In a drone's outer-rotor motor, this ring surrounds the magnets, closes their magnetic circuit and joins them to the bell that drives the propeller.

Datum: the bell's flat face, z = 0, with z toward the pod.
- Magnets: 40 in a cage, 91.94 mm outside, from z = 4 to 29 mm; 115 g in all; to be bonded in.
- Bell: 96 mm across, with a lip 91.94 mm outside and 3 mm high that enters the ring and is bonded.
- Pod: its fixed underside is at z = 33 mm and must not be touched.
- Torque: 9 N·m peak. Speed: 5,300 rpm loaded, 7,100 rpm free.
- Air with dust and dew passes through the motor.
- Quantity: 1,200 a year.

Aluminium would be lighter, but the ring has to carry flux, so it is mild steel S235, turned and painted against rust.

The bore is 92 mm, which leaves 0.06 mm on the diameter for adhesive at both magnets and lip. That is 0.03 mm a side, which a coat of paint would fill, so the bore is masked for painting. Its bare strip above the magnets is painted once they are bonded in, and adhesive fills the 1 mm between magnets and lip. The outside is flush with the bell at 96 mm, so the wall is 2 mm. Half the flux of a 5.8 mm wide magnet, at an assumed 0.8 T, gives about 1.2 T in that wall, below saturation.

At 7,100 rpm the ring's own mass causes about 10 MPa of hoop stress and the magnets add about 9 MPa. S235 yields at 235 MPa.

The ring is 32 mm long. It stands on the bell's face, covers the magnets with 3 mm to spare at the top, and stops 1 mm short of the pod. Chamfers of 0.3 mm lead magnets and lip in without scraping off the adhesive.

The model, in CadQuery:

```python
"""Rotor ring. The bell's flat face, z = 0 in the brief, lies at z = -52 here."""

import cadquery as cq

POD_D = 96
STATOR_D = 86
MAGNET_T = 2.5
AIR_GAP = 0.5
RING_BORE, RING_TOP, RING_CHAMFER = STATOR_D + 2 * (AIR_GAP + MAGNET_T), -20, 0.3
BELL_TOP = -52

result = (
    cq.Workplane("XY", origin=(0, 0, BELL_TOP))
    .circle(POD_D / 2)
    .circle(RING_BORE / 2)
    .extrude(RING_TOP - BELL_TOP)
    .edges("%CIRCLE")
    .chamfer(RING_CHAMFER)
)
```
